- Trim on the left edge of a toy's solar tray, which also traps the head's left pivot pin. One a toy, 200,000 a year.
- Datum: the pivot on the toy's middle plane; x to the left, y back, z up, in mm.
- Pin: 2.4 in diameter along x, ending at x 14.7. The rail should grip it, so that the head holds its angle. The head itself ends at x 11.6.
- Tray: its top runs from (y 5.2, z −2.6) down to (−38.6, −12.2), and its side is at x 18.45. Below the side a ledge juts out, which the rail must clear: its top runs through (y −38.55, z −11.4), (−32.75, −15.3), (−17.1, −10.5), (−14.6, −7.5) and (4.4, −7.5).
- The tray has a slot 2.4 wide at x 15.1, from y −13.0 to −4.6, open downward.
- Under the pin the tray has a rib 2.2 wide, from x 12.0 to 14.7, which rises to z −1.3.
- Panel: edge at x 15, upper face rising to z −5.1 at y −15.4. The live cell reaches x 12.8 and y −17, and must not be shaded from above.
- Pressed on from above by hand, without glue.

One tab locates the rail and holds it. It is 2.3 mm thick, loose in the 2.4 mm slot, with two pairs of pointed ribs 2.6 mm across that crush as it goes in.

Over the pin the rail swells to a 5 mm hump with a 2.31 mm groove beneath. The groove straddles the 2.4 mm pin and gives the head its friction. It ends at x 14.9, and the hump closes the end. The tray's rib stands in the groove, 0.1 mm under the pin, and keeps the pin from dropping.

Beside the panel the rail keeps outside x 16.3. From y −21.2 it widens inward to x 11.8 to reach the pin, on a slant that stays about 0.7 mm outside the cell. A 1.1 mm skirt hangs over the tray's side.

It is moulded in ABS. The parting steps along the skirt's lower edge, so tab and groove face one mould half.

The model, in build123d:

```python
"""Left rail."""

import functools
import math
from build123d import *

DRAFT, LEAST_DRAFT = 1.0, 0.6
LEAD = 0.3  # lead-in chamfer
PLAY = 0.2  # running fit, on the diameter
GRIP = 0.09  # a clip's seat is this much under its bar
CRUSH = 0.2
SLIP = 0.1
FAR = 30  # a cut that runs out of the piece ends here
TRAY_NOSE = -41.3
TRAY_END = 5.2
TRAY_HALF = 19.7
TRAY_ARM_IN = 11.8
RAIL_SKIRT = 1.2
TRAY_TOP = [(5.2, -2.6), (-6, -2.8), (-16.5, -4.5), (-29, -8.2), (-38.6, -12.2), (-39.2, -11.4), (-41.3, -11.6)]
RAIL_EDGE = [(-38.4, -11.3), (-32.6, -15.2), (-17.1, -10.4), (-14.6, -7.4), (4.4, -7.4), (5.6, -13.2)]
RAIL_TOP = [(8.6, -12.8), (7.6, -2.2, 0.6), (5, -0.9, 1), (-6, -1.1, 40), (-16.8, -2.8, 40), (-29.6, -6.5, 30), (-38.4, -10.2)]
RAIL_NARROW, RAIL_TAPER = 16.3, (-21.2, -14.6)
RAIL_BLISTER = [(19.1, 0, [(-38.4, -16), (-24, -16), (-27, -8.6), (-38.4, -10.8)]), (20.7, 0, [(-36, -16), (-30.4, -16), (-28.2, -10.6), (-36, -12)])]  # x, side outline
RAIL_SLOT, RAIL_SLOT_X, RAIL_SLOT_W, RAIL_TAB_END = (-11.8, -5.8), 15.1, 2.4, -7.6
HEAD_PIN_D, HEAD_PIN_END, BUMP_D, BUMP_FOOT, BUMP_END = 2.4, 14.7, 5.0, -2, 16.4


def polar(length, angle, start=(0, 0)):
    return start[0] + length * math.cos(math.radians(angle)), start[1] + length * math.sin(math.radians(angle))


def bearing(a, b):
    return math.degrees(math.atan2(b[1] - a[1], b[0] - a[0]))


def turned(points, angle, about=(0, 0)):
    """The outline turned about the origin, then moved to about."""
    return [(*polar(math.hypot(*p[:2]), bearing((0, 0), p) + angle, about), *p[2:]) for p in points]


def oblong(x0, x1, y0, y1, radius=0):
    return [(x0, y0, radius), (x1, y0, radius), (x1, y1, radius), (x0, y1, radius)]


def slot(a, b, width):
    half = width / 2
    return turned(oblong(-half, math.dist(a, b) + half, -half, half, half), bearing(a, b), a)


def pointed(length, width):
    """A strip along x with square points, which stand out of a wall as crush ribs."""
    end, half = length / 2, width / 2
    return [(-end, 0), (half - end, -half), (end - half, -half), (end, 0), (end - half, half), (half - end, half)]


def both_sides(half):
    """A half outline at +x and its mirror image."""
    return half + [(-p[0], *p[1:]) for p in reversed(half) if p[0]]


def section(points, z=0, inset=0):
    """The outline as a face at height z, moved inward by inset, with its corners rounded."""
    spots = [Vector(p[0], p[1], z) for p in points]
    ways = [(b - a).normalized() for a, b in zip(spots, spots[1:] + spots[:1])]
    hand = math.copysign(1, sum(a.cross(b).Z for a, b in zip(spots, spots[1:] + spots[:1])))
    arcs = []
    for k, point in enumerate(points):
        come, go = ways[k - 1], ways[k]
        corner = spots[k] + Vector(0, 0, hand).cross(come + go) * (inset / (1 + come.dot(go)))
        turn = math.atan2(come.cross(go).Z, come.dot(go))
        radius = max(point[2] - inset * math.copysign(1, hand * turn), 0.15) if point[2:] and point[2] and abs(turn) > 1e-3 else 0
        run = radius * math.tan(abs(turn) / 2)
        arcs.append((corner - come * run, come, corner + go * run))
    edges = []
    for (start, way, end), (onward, _, _) in zip(arcs, arcs[1:] + arcs[:1]):
        if (end - start).length > 1e-6:
            edges.append(Edge.make_tangent_arc(start, way, end))
        if (onward - end).length > 1e-6:
            edges.append(Edge.make_line(end, onward))
    return Face(Wire(edges))


ADD, CUT, KEEP = Mode.ADD, Mode.SUBTRACT, Mode.INTERSECT


def taper(height, draft=DRAFT):
    return abs(height) * math.tan(math.radians(draft))


def tiered(points, tiers, mode=ADD, plane=Plane.XY):
    """A ruled loft through the tiers."""
    loft([plane * section(tier[2] if tier[2:] else points, tier[0], tier[1]) for tier in tiers], ruled=True, mode=mode)


def pad(points, z0, z1, mode=ADD, edge=0, draft=DRAFT, inset=0):
    """A drafted extrusion that narrows from z0 to z1, with a chamfer there."""
    slim = inset + taper(z1 - z0, draft)
    end = [(z1 - math.copysign(edge, z1 - z0), slim), (z1, slim + edge)] if edge else [(z1, slim)]
    tiered(points, [(z0, inset), *end], mode)


def plate(points, z0, z1, mode=ADD, plane=Plane.XY):
    """A straight extrusion, for low walls and side profiles."""
    extrude(plane * section(points, z0), z1 - z0, dir=plane.z_dir, mode=mode)


def across(points, x0, x1, mode=ADD):
    """A side outline (y, z), extruded along x."""
    plate(points, x0, x1, mode, Plane.YZ)


def across_drafted(points, x, reach):
    """Cuts a side outline along x, from a wall at x that leans outward toward its foot."""
    lean = Plane((x, 0, 0), x_dir=(0, 1, 0), z_dir=(1, 0, math.copysign(taper(1, LEAST_DRAFT), x)))
    extrude(lean * section(points), reach, dir=(1, 0, 0), mode=CUT)


ORIGIN = (0, 0)


def rail_underside(grown=0):
    top = [(TRAY_END + 0.1 + grown, TRAY_TOP[0][1]), *TRAY_TOP[1:5], (TRAY_NOSE, TRAY_TOP[4][1])]
    return [(TRAY_END + 0.5 + grown, -FAR), *[(y, z + grown) for y, z in top], (TRAY_NOSE, -FAR)]


@functools.cache
def make_left_rail():
    inner = TRAY_HALF - RAIL_SKIRT
    plan = [(RAIL_NARROW, TRAY_NOSE), (TRAY_HALF + 0.1, TRAY_NOSE), (TRAY_HALF + 0.1, FAR), (TRAY_ARM_IN, FAR), (TRAY_ARM_IN, RAIL_TAPER[1]), (RAIL_NARROW, RAIL_TAPER[0])]
    with BuildPart() as rail:
        pad(plan, RAIL_EDGE[1][1] - 1, 0, draft=LEAST_DRAFT)
        tiered(None, RAIL_BLISTER, plane=Plane.YZ)
        across(RAIL_EDGE + RAIL_TOP, 0, FAR, KEEP)
        across_drafted(rail_underside(), inner, -inner)
        across(both_sides([(BUMP_D / 2, BUMP_FOOT), (BUMP_D / 2 - 0.1, BUMP_D / 2, BUMP_D / 2 - 0.15)]), TRAY_ARM_IN + 0.1, BUMP_END)
        across(slot(ORIGIN, (0, -BUMP_D), HEAD_PIN_D - GRIP), 0, HEAD_PIN_END + PLAY, CUT)
        pad(slot((RAIL_SLOT_X, RAIL_SLOT[0]), (RAIL_SLOT_X, RAIL_SLOT[1]), RAIL_SLOT_W - SLIP), TRAY_TOP[0][1], RAIL_TAB_END, edge=LEAD, draft=LEAST_DRAFT)
        for y in (RAIL_SLOT[0] + 1, RAIL_SLOT[1] - 1):
            pad([(RAIL_SLOT_X + a, y + b) for a, b in pointed(RAIL_SLOT_W + CRUSH, RAIL_SLOT_W / 2)], TRAY_TOP[0][1], RAIL_TAB_END + 2 * LEAD, edge=LEAD, draft=LEAST_DRAFT)
    return rail.part


result = make_left_rail()
```
